A small ground-sensing radar rides on a horizontal 18 mm tube under a drone's spray tank. You design the upper half of its case; the lower half is being drawn by a colleague and carries the module.

Zero is the tube's axis, at the middle of the case. The module is 42 mm wide, lies 14 to 52 mm ahead of the tube and stands 10 mm above the axis. Its 10 mm plug rises to 18 mm, at 12 mm right and 22 mm ahead, and must stay reachable from above. Three 3.5 mm tapping screws come up from the lower half, at 34 mm to each side and 17 mm behind, and at 66 mm ahead on the centreline. They reach 10 mm above the axis.

The tank's underside is 28 mm above the axis and drops 0.34 mm for each millimetre rearward. Expect rain, sun and chemical drip. Quantity: 1,500 a year.

This half must cover the module and help to clamp the tube, with little height to spare. A moulded ASA shell with a 2.5 mm wall stands sun and rain. It is 16 mm high, which clears the module by 3.5 mm and stays under the sloping tank. The plan is a rounded pentagon that encloses module, screws and tube.

Outside the hollow, two half-round saddles with a 3 mm wall run out to 76 mm on each side and grip the tube. The parting face is cut 0.3 mm above the axis. The two halves therefore never meet, and the screws squeeze the tube instead of closing a joint.

Three bosses of 7.5 mm have tapered 2.8 mm pilot holes, 12.7 mm deep, for the tapping screws. An 11 mm hole lets the plug through the roof. The sides lean 8°, so the part leaves a plain two-part mould without slides.

CAD program (CadQuery, mm):

```python
"""Terrain radar top."""

import math
import cadquery as cq

SHUT_OFF = 3
BRACE_D = 18


def tan(degrees):
    return math.tan(math.radians(degrees))


def rounded(corners, r):
    """A wire of a polygon with rounded corners."""
    outline = cq.Wire.makePolygon([cq.Vector(x, y, 0) for x, y in corners], close=True)
    return outline.fillet2D(r, outline.Vertices())


def mirrored(half):
    """The corners of an outline that is symmetric about its second axis."""
    return [*half, *((-u, v) for u, v in reversed(half) if u)]


TERRAIN_OUTLINE, TERRAIN_DEPTH, TERRAIN_SLEEVE = mirrored([(0, -100), (60, -6), (46, 28)]), 16, 76
TERRAIN_SCREWS, TERRAIN_LEAD = [(-34, 17), (34, 17), (0, -66)], (-12, -22)


def terrain_skin():
    skin = (
        cq.Workplane("XY")
        .newObject([rounded(TERRAIN_OUTLINE, 16)])
        .toPending()
        .extrude(TERRAIN_DEPTH, taper=8)
        .faces(">Z")
        .edges()
        .fillet(4)
    )
    sleeve = cq.Workplane("YZ").circle((BRACE_D + 6) / 2).extrude(TERRAIN_SLEEVE, both=True)

    bottom, top = 0.3, TERRAIN_DEPTH + 4  # the halves stay apart, so that the screws squeeze the tube
    x_bottom = TERRAIN_SLEEVE - (bottom + 1) * tan(SHUT_OFF)
    x_top = TERRAIN_SLEEVE - (top + 1) * tan(SHUT_OFF)
    envelope = (
        cq.Workplane("XZ")
        .polyline([(-x_bottom, bottom), (x_bottom, bottom), (x_top, top), (-x_top, top)])
        .close()
        .extrude(150, both=True)
    )
    return skin.union(sleeve).intersect(envelope)


cavity = (
    cq.Workplane("XY")
    .newObject([rounded(TERRAIN_OUTLINE, 16)])
    .toPending()
    .offset2D(-2.5)
    .extrude(TERRAIN_DEPTH - 2.5, taper=8)
)
brace = cq.Workplane("YZ").circle(BRACE_D / 2).extrude(90, both=True)
screw_bosses = (
    cq.Workplane("XY", origin=(0, 0, 0.3))
    .pushPoints(TERRAIN_SCREWS)
    .circle(7.5 / 2)
    .extrude(TERRAIN_DEPTH - 2, taper=-1)
)
screw_holes = cq.Workplane("XY").pushPoints(TERRAIN_SCREWS).circle(2.8 / 2).extrude(13, taper=0.5)
lead_hole = cq.Workplane("XY", origin=(*TERRAIN_LEAD, TERRAIN_DEPTH)).circle(11 / 2).extrude(-3)

shell = (
    terrain_skin()
    .cut(cavity)
    .cut(brace)
    .union(screw_bosses)
    .cut(screw_holes)
    .cut(lead_hole)
)

result = shell
```
